This piece reaches back from the front half of a hinged carrier chassis, carries two springs that lift the rear half, and is the stop for two posts of that half. With x from the centre line, y back from the drive axle and height from its seats, it lies on two cast pads at x = ±68 from y = −32 to 94, each with M12 threads at y = −18 and 80, while the springs (42 mm outside, 250 N) and the posts (20 mm necks, 34 mm shoulders below) stand at x = ±68, y = 185, and the posts swing 4° about an axis at y = 80, 28 mm up. Each post may push up with 5.4 kN; the room is x = ±95 and y = −43 to 222, two ties pass 10 mm below the seats within 42 mm of the centre line, the middle must stay open behind y = 150 for a lever, the casting needs bracing sideways, and 800 are needed a year.

The stop load sets the thickness. A post's shoulder can touch at y = 202, and pushes the leg up off its pad. Only the screw at y = 80 holds it down there, so it bends at that screw with 5.4 kN × 122 mm = 659 N·m. A leg 44 mm wide and 25 mm thick, less the 13.5 mm screw hole and with no help counted from the bridge, then sees 207 MPa, about 60% of the 345 MPa at which S355 of this thickness yields.

Laser-cut plate gives the outline without tools. Two legs run back to y = 213, joined by two bridges over the ties, and the space behind stays open for the lever. The bridges make the bar a brace between the two pads. Screws in clearance holes could slip, so each leg also has an 8 mm dowel hole at y = 31, reamed together with the casting. Bar and casting then stay a pair.

Slots 23 mm wide and 27 mm long let the post necks swing, and leave enough face round them for spring and shoulder. Zinc plating protects it.

CAD program (CadQuery, mm):

```python
"""Spring bar."""

import cadquery as cq


def both(points):
    """The points and their mirror images across the centre line."""
    return [(s * p[0], *p[1:]) for s in (1, -1) for p in points]


SPRING_X = 68
SPRING_Y = 185
BAR_T = 25
BAR_W = 44
BAR_SCREWS_Y = (-18, 80)
BAR_DOWEL_Y = 31
BAR_END_Y, BAR_BRIDGES = SPRING_Y + 28, ((-36, -10), (60, 100))  # the bar's two legs are joined over the ties, and brace the front casting
POST_NECK = 20
CLEAR = {3: 3.4, 4: 4.5, 5: 5.5, 6: 6.6, 8: 9, 10: 11, 12: 13.5}

BAR_SCREWS, BAR_DOWELS = both([(SPRING_X, y) for y in BAR_SCREWS_Y]), both([(SPRING_X, BAR_DOWEL_Y)])
SPRINGS = both([(SPRING_X, SPRING_Y)])

inner, outer = SPRING_X - BAR_W / 2, SPRING_X + BAR_W / 2
(low, window_low), (window_high, high) = BAR_BRIDGES
neck = POST_NECK + 3

bar = (
    cq.Workplane("XY")
    .polyline([
        (-outer, low), (outer, low), (outer, BAR_END_Y), (inner, BAR_END_Y),
        (inner, high), (-inner, high), (-inner, BAR_END_Y), (-outer, BAR_END_Y),
    ])
    .close()
    .moveTo(0, (window_low + window_high) / 2)
    .rect(2 * inner, window_high - window_low)
    .extrude(BAR_T)
    .edges("|Z")
    .fillet(10)
)

bar = (
    bar.faces(">Z")
    .workplane(origin=(0, 0, BAR_T))
    .pushPoints(SPRINGS)
    .slot2D(neck + 4, neck, 90)
    .cutThruAll()
)

for d, points in ((CLEAR[12], BAR_SCREWS), (8, BAR_DOWELS)):
    bar = bar.faces(">Z").workplane(origin=(0, 0, BAR_T)).pushPoints(points).hole(d)

result = bar
```
